Eight curved ribs rise over the hub of a drone and must be joined at the top, where they also carry an aerial mast. The ribs are 3 mm thick and stand at 22.5° and every 45° on round the hub axis. Their ends start 14 mm from the axis; there the tops are flat and level out to 34 mm, and the ribs are 9 to 12 mm deep. The mast stands on the axis with a 16 mm flange and a hollow M8 stud, 14 mm long, for a lock nut 13 mm across flats and 9.2 mm high. The GPS disc, 25 g, sits 136 mm above the flange. Rotor vibration and 3 g landings shake it; 150 a year.

The ribs meet like spokes, so the joint is a disc with eight radial slots from below. It is 64 mm across and 15 mm high, which gives each rib about 18 mm of bonded length. Each slot is 3.4 mm wide, for glue on both faces, between walls 1.8 mm thick. Between these jaws the underside is open, which saves weight at the top of the aircraft.

The slots are 12 mm deep, so the flat tops of the ribs bear on a 3 mm roof and set the crown level. The mast's flange stands on that roof, over an 8.5 mm hole for the stud. Roof and nut take 12.2 of the stud's 14 mm. A 22 mm recess below leaves room for a socket round the nut.

Eight undercut-free but narrow slots would be slow to mill. PA12 powder printing makes them in one piece.

The part in CadQuery (millimetres):

```python
"""Dome crown. Gathers the eight ribs in slots from below and carries the mast."""

import cadquery as cq

THICK_PLATE = 3
CORNER = 2
BOOM_ANGLES = [22.5 + 45 * k for k in range(8)]
RIB_TIP = 14
CROWN_D, CROWN_H, CROWN_ROOF = 64, 15, 3

depth = CROWN_H - CROWN_ROOF

cheeks = (
    cq.Workplane("XY")
    .polarArray(CROWN_D / 2, BOOM_ANGLES[0], 360, 8)
    .box(CROWN_D, THICK_PLATE + 4, depth, centered=(True, True, False))
)
pockets = (
    cq.Workplane("XY")
    .circle(CROWN_D)
    .circle(RIB_TIP - 1)
    .extrude(depth)
    .cut(cheeks)
)
slots = (
    cq.Workplane("XY")
    .polarArray(RIB_TIP - 0.5, BOOM_ANGLES[0], 360, 8)
    .box(CROWN_D / 2, THICK_PLATE + 0.4, depth, centered=(False, True, False))
)
core = cq.Workplane("XY").circle(RIB_TIP - 3).extrude(depth)

result = (
    cq.Workplane("XY")
    .circle(CROWN_D / 2)
    .extrude(CROWN_H)
    .faces(">Z")
    .edges()
    .fillet(CORNER)
    .cut(pockets)
    .cut(slots)
    .cut(core)
    .cut(cq.Workplane("XY").circle(8.5 / 2).extrude(CROWN_H))
)
```
